This is the last gear before the reducer that tilts a robot's wrist. It sits on the reducer's hollow input shaft, close beside another wheel that turns at its own speed. In mm from the shaft's shoulder:

- Shaft: 38 outside, 26 inside, 19 long; key 6 × 6 × 16.
- Idler that drives it: module 2, 50 teeth, 20 degrees, axis 110 away, teeth from 8 to 20.
- Neighbouring wheel: its 32 hub begins at 20, its teeth at 23.
- Peak torque 53 N m, reversing at every sheet, at 2,700 rpm.
- The shaft's end must stay free, since a second shaft passes through it.
- Runs in grease; 100 a year.

110 mm less the idler's 50 leaves a pitch radius of 60, so 60 teeth. They are 12 mm wide, level with the idler's, and stop 3 mm short of the next wheel.

A second shaft comes out of the middle, so there is no place for an end screw or nut. I bore the wheel to 37.97 and shrink it on, 0.03 mm tight. A hub 52 mm across and 8 long carries it back to the shoulder and lengthens the grip to the shaft's full 19 mm.

The key backs up the shrink fit. Alone it would take 53 / 0.019 = 2.8 kN on about 25 mm², or 110 MPa. The hub keeps 4.2 mm over the keyway. Tooth force is 880 N, about 90 MPa at the root.

I turn and hob it from 16MnCr5, broach the keyway, case-harden, and grind bore and flanks so that reversing stays quiet.

The model, in build123d:

```python
"""J5 wheel, for the wrist's tilt. z = 0 is the near face of its teeth; the shaft's shoulder lies at z = -8."""

import math
from functools import cache
from typing import NamedTuple
from build123d import *

CUT = Mode.SUBTRACT
HERE = Location()


class Round(NamedTuple):
    """A turned shape along z from start: steps (diameter, up to z), or (diameter, diameter, up to z) for a cone."""
    outside: list
    inside: list = ()
    start: float = 0
    edge: float = 0.5


class Teeth(NamedTuple):
    """Involute teeth at 20 degrees, from z0 to z1, with one on +x."""
    module: float
    count: int
    z0: float = 0
    z1: float = 0
    lash: float = 0.15

    @property
    def tip(self):
        return self.module * (self.count + 2)

    @property
    def radius(self):
        return self.module * self.count / 2


class Key(NamedTuple):
    """A parallel key to DIN 6885 A, with the depths of its seat in shaft and hub."""
    wide: float
    high: float
    long: float
    shaft: float
    hub: float


def polar(r, angle, centre=(0, 0)):
    return centre[0] + r * math.cos(math.radians(angle)), centre[1] + r * math.sin(math.radians(angle))


def row(count, pitch, middle=0):
    return [middle + (k - (count - 1) / 2) * pitch for k in range(count)]


def toward(face):
    return Vector(*[int(face[0] + "1") * (axis == face[1]) for axis in "XYZ"])


KEY_6 = Key(6, 6, 16, 3.5, 2.8)
CROSS_TEETH, WRIST_IDLER_TEETH, BEND_TEETH = (Teeth(2, count, 0, 12, 0.08) for count in (40, 50, 60))  # the gear that drives the idler, the idler, and this wheel
J5_HUB = 38
J5_WHEEL = Round([(52, 0), (BEND_TEETH.tip, BEND_TEETH.z1)], [(J5_HUB - 0.03, BEND_TEETH.z1)], -8)  # shrunk on, over its key


def outline(corners):
    """A sketch through corners (u, v), or (u, v, radius) where one is rounded."""
    with BuildSketch() as sketch:
        Polygon(*[corner[:2] for corner in corners], align=None)
        for u, v, *radius in corners:
            if radius:
                fillet(sketch.vertices().sort_by_distance((u, v))[0], *radius)
    return sketch.face()


def oblong(u, v, radius=0):
    """A rectangle between the two values of u and of v."""
    return outline([(a, b, radius) if radius else (a, b) for a, b in ((u[0], v[0]), (u[1], v[0]), (u[1], v[1]), (u[0], v[1]))])


def flat_at(axis, level):
    return {"X": Plane.YZ.offset(level), "Y": Plane.XZ.offset(-level), "Z": Plane.XY.offset(level)}[axis]


def slab(sketch, axis, low, high, mode=Mode.ADD):
    """Extrudes a sketch along an axis; the sketch's u and v are the other two coordinates."""
    return extrude(flat_at(axis, low) * sketch, high - low, dir=toward("+" + axis), mode=mode)


def profile(shape):
    """Corners (radius, z) round the section of a turned shape, with its square edges broken."""
    def side(steps):
        lows = [shape.start, *[step[-1] for step in steps]]
        return [p for low, (*d, top) in zip(lows, steps) for p in ((d[0] / 2, low), (d[-1] / 2, top))]

    end = shape.outside[-1][-1]
    bore = list(shape.inside) if shape.inside and shape.inside[-1][-1] == end else [*shape.inside, (0, end)]
    points = [Vector(p) for p in dict.fromkeys(side(shape.outside) + side(bore)[::-1])]
    corners = []
    for before, point, after in zip([points[-1], *points], points, [*points[1:], points[0]]):
        legs = before - point, after - point
        if shape.edge and point.X and legs[1].normalized().cross(legs[0].normalized()).Z > 0.999 and min(leg.length for leg in legs) > max(2.1 * shape.edge, 1.3):
            corners += [point + leg.normalized() * shape.edge for leg in legs]
        else:
            corners.append(point)
    return [(p.X, p.Y) for p in corners]


def turn(shape, place=HERE, mode=Mode.ADD, angle=360):
    """Revolves a turned shape, or corners (radius, z), about a place's z."""
    sketch = outline(profile(shape) if isinstance(shape, Round) else shape)
    return revolve(place * Plane.XZ.location * sketch, place.z_axis, angle, mode=mode)


def keyway(key, d, low, high):
    slab(oblong((0, d / 2 + key.hub), row(2, key.wide)), "Z", low, high, CUT)


def half_tooth(radius, thick, r, pressure=20):
    """Half the angle, in degrees, that an involute tooth takes up at r."""
    involute = [math.tan(a) - a for a in (math.radians(pressure), math.acos(min(radius * math.cos(math.radians(pressure)) / r, 1)))]
    return math.degrees(thick / 2 / radius + involute[0] - involute[1])


def cut_teeth(teeth, low=None, high=None):
    root, top = teeth.radius - 1.25 * teeth.module, teeth.tip / 2 + 0.1
    base = max(teeth.radius * math.cos(math.radians(20)), root + 0.1 * teeth.module)
    flank = [polar(r, 180 / teeth.count - half_tooth(teeth.radius, math.pi * teeth.module / 2 - teeth.lash, r)) for r in (root, base, (base + teeth.radius) / 2 + teeth.module / 4, top)]
    with BuildSketch() as gap:
        with BuildLine():
            for side in (1, -1):
                points = [(u, side * v) for u, v in flank]
                Line(*points[:2])
                ThreePointArc(*points[1:])
            for r, (u, v) in ((root, flank[0]), (top, flank[-1])):
                ThreePointArc((u, v), (r, 0), (u, -v))
        make_face()
    with BuildPart() as cutter:
        slab(gap.face(), "Z", teeth.z0 if low is None else low, teeth.z1 if high is None else high)
    with PolarLocations(0, teeth.count, 180 / teeth.count):
        add(cutter.part, mode=CUT)


def wrist_spur(blank, teeth, keyed=0):
    with BuildPart() as gear:
        turn(blank)
        cut_teeth(teeth)
        if keyed:
            keyway(KEY_6, keyed, blank.start, blank.outside[-1][-1])
    return gear.part


@cache
def make_j5_wheel():
    return wrist_spur(J5_WHEEL, BEND_TEETH, J5_HUB)


result = make_j5_wheel()
```
